A fork that joins a sliding splined shaft to the universal joint above it, in a robot's tool drive. Distances are from the joint's centre.

- Joint: two pins on one axis, their ends at 16.5 mm. They rock in bushes of 8 mm outside diameter, 4 mm long with a 12 mm flange 1 mm thick on the inside; the flange faces must be 23 mm apart.
- The facing fork's ears have a 10 mm radius and measure 33 mm across; they swing 38° inside this part.
- Shaft: its end is 9.95 mm square from 20 to 31 mm, with a 3 mm cross hole at 24 mm. From 31 mm on it is round, 13.6 mm.
- A rubber stop ring, 13 × 32 mm, rests against this part at 31 mm and must be backed.
- Torque 21.4 N m, so 800 N on each pin; 2 kN along the shaft at the end stop.
- Weight matters: the part moves with every pick.
- 300 a year.

Two things set the fork's form: the facing ears and the 800 N on each pin.

The corner of a facing ear sweeps a radius of √(16.5² + 10²) = 19.3 mm, so the fork is 20 mm deep. Its ears are 25 mm apart inside, which puts the 1 mm bush flanges 23 mm apart, and 4 mm thick, with 8 mm holes. They narrow to 12 mm between the eye and the hub, where 800 N × 12 mm bends them with about 100 MPa. 7075-T6 takes that easily and is light. Toward the floor the ears widen and thicken.

The hub is a solid block of 33 × 24 mm up to 31 mm. It backs the stop ring except for up to 4 mm at two sides.

A broached 10 mm square drives the shaft and leaves a thin gap for bonding compound. The 3 mm cross hole, 24 mm long, takes a pin that holds the shaft in. The rest is milled from plate in four set-ups.

The model, in build123d:

```python
"""Shaft yoke. Its broad hub backs the stop ring.

Origin in the joint's centre, the pins along x and the hub toward +z: upside down from how it hangs in the robot.
"""

from math import acos, sin, tan
from build123d import *

LEAD = 0.5
FORK_OUT, FORK_IN, FORK_DEPTH, EAR_R, EAR_NECK = 33, 25, 20, 10, 12
LINER_D = 8
YOKE_END = 31
SHAFT_YOKE_W, SQUARE, YOKE_PIN, YOKE_PIN_AT = 24, 10, 3, 24  # the spline shaft is driven by a bonded square; the pin only holds it in
DOWN = (Align.CENTER, Align.CENTER, Align.MAX)


def rounded(corners):
    """A polygon, anticlockwise, each corner (x, y, radius) rounded."""
    bends = []
    for before, (x, y, radius), after in zip(corners[-1:] + corners, corners, corners[1:] + corners[:1]):
        at = Vector(x, y)
        a, b = (Vector(*before[:2]) - at).normalized(), (Vector(*after[:2]) - at).normalized()
        half = acos(a.dot(b)) / 2
        bends.append((at + a * radius / tan(half), at + (a + b).normalized() * radius * (1 / sin(half) - 1), at + b * radius / tan(half)))
    with BuildSketch() as sketch:
        with BuildLine():
            for bend, following in zip(bends, bends[1:] + bends[:1]):
                if bend[0] != bend[2]:
                    ThreePointArc(*bend)
                Line(bend[2], following[0])
        make_face()
    return sketch.sketch


def across(y, x=0):
    """The plane square to y at that place; its sketches are drawn in x and z."""
    return Plane(origin=(x, y, 0), x_dir=(1, 0, 0), z_dir=(0, -1, 0))


def drilled(size, depth):
    Cylinder(size / 2, depth, align=DOWN, mode=Mode.SUBTRACT)


def led_in(size, lead=LEAD):
    """The chamfer at the mouth of a hole of that size."""
    Cone(size / 2, size / 2 + lead, lead, align=DOWN, mode=Mode.SUBTRACT)


def facing(x, y, z, way):
    """A place on a face whose outward normal is way."""
    return Plane(origin=(x, y, z), z_dir=way).location


def ear_outline(width, end):
    """A yoke seen along its pins, in y and z."""
    with BuildSketch() as sketch:
        Circle(EAR_R)
        Rectangle(EAR_NECK, FORK_DEPTH + 4, align=(Align.CENTER, Align.MIN))
        with Locations((0, FORK_DEPTH + 2)):
            Rectangle(width, end - FORK_DEPTH - 2, align=(Align.CENTER, Align.MIN))
        fillet([v for v in sketch.vertices() if abs(abs(v.X) - EAR_NECK / 2) < 0.01 and v.Y < EAR_R], 4.5)
    with BuildSketch() as blended:
        add(sketch.sketch)
        flare = (width - EAR_NECK) / 2
        Polygon((-EAR_NECK / 2, FORK_DEPTH + 2 - 1.5 * flare), (EAR_NECK / 2, FORK_DEPTH + 2 - 1.5 * flare), (width / 2, FORK_DEPTH + 2), (-width / 2, FORK_DEPTH + 2), align=None)
        fillet([v for v in blended.vertices() if abs(abs(v.X) - EAR_NECK / 2) < 0.01 and abs(v.Y - FORK_DEPTH - 2 + 1.5 * flare) < 0.01], 4.5)
    return blended.sketch


def fork_outline(end, shoulder):
    """A yoke seen across its pins, in x and z."""
    out, inside, tip = FORK_OUT / 2, FORK_IN / 2, -EAR_R - 1
    half = [(inside - 2.5, FORK_DEPTH, 4.2), (inside, EAR_R + 1, 4.2), (inside, tip, 0), (out, tip, 0), *shoulder]
    return rounded(half + [(-x, z, r) for x, z, r in reversed(half)])


SHAFT_YOKE_SHOULDER = [(FORK_OUT / 2, YOKE_END, 0)]


def yoke_blank(width, end, shoulder):
    with BuildPart() as yoke:
        extrude(across(0) * fork_outline(end, shoulder), width, both=True)
        extrude(Plane.YZ * ear_outline(width, end), FORK_OUT, both=True, mode=Mode.INTERSECT)
        with Locations(*[facing(side * FORK_IN / 2, 0, 0, (-side, 0, 0)) for side in (1, -1)]):
            drilled(LINER_D, (FORK_OUT - FORK_IN) / 2)
            led_in(LINER_D)
    return yoke.part


with BuildPart() as yoke:
    add(yoke_blank(SHAFT_YOKE_W, YOKE_END, SHAFT_YOKE_SHOULDER))
    with Locations((0, 0, YOKE_END)):
        Box(SQUARE, SQUARE, YOKE_END - FORK_DEPTH, align=DOWN, mode=Mode.SUBTRACT)
        led_in(SQUARE)
    with Locations(facing(0, SHAFT_YOKE_W / 2, YOKE_PIN_AT, (0, 1, 0))):
        drilled(YOKE_PIN, SHAFT_YOKE_W)

result = yoke.part
```
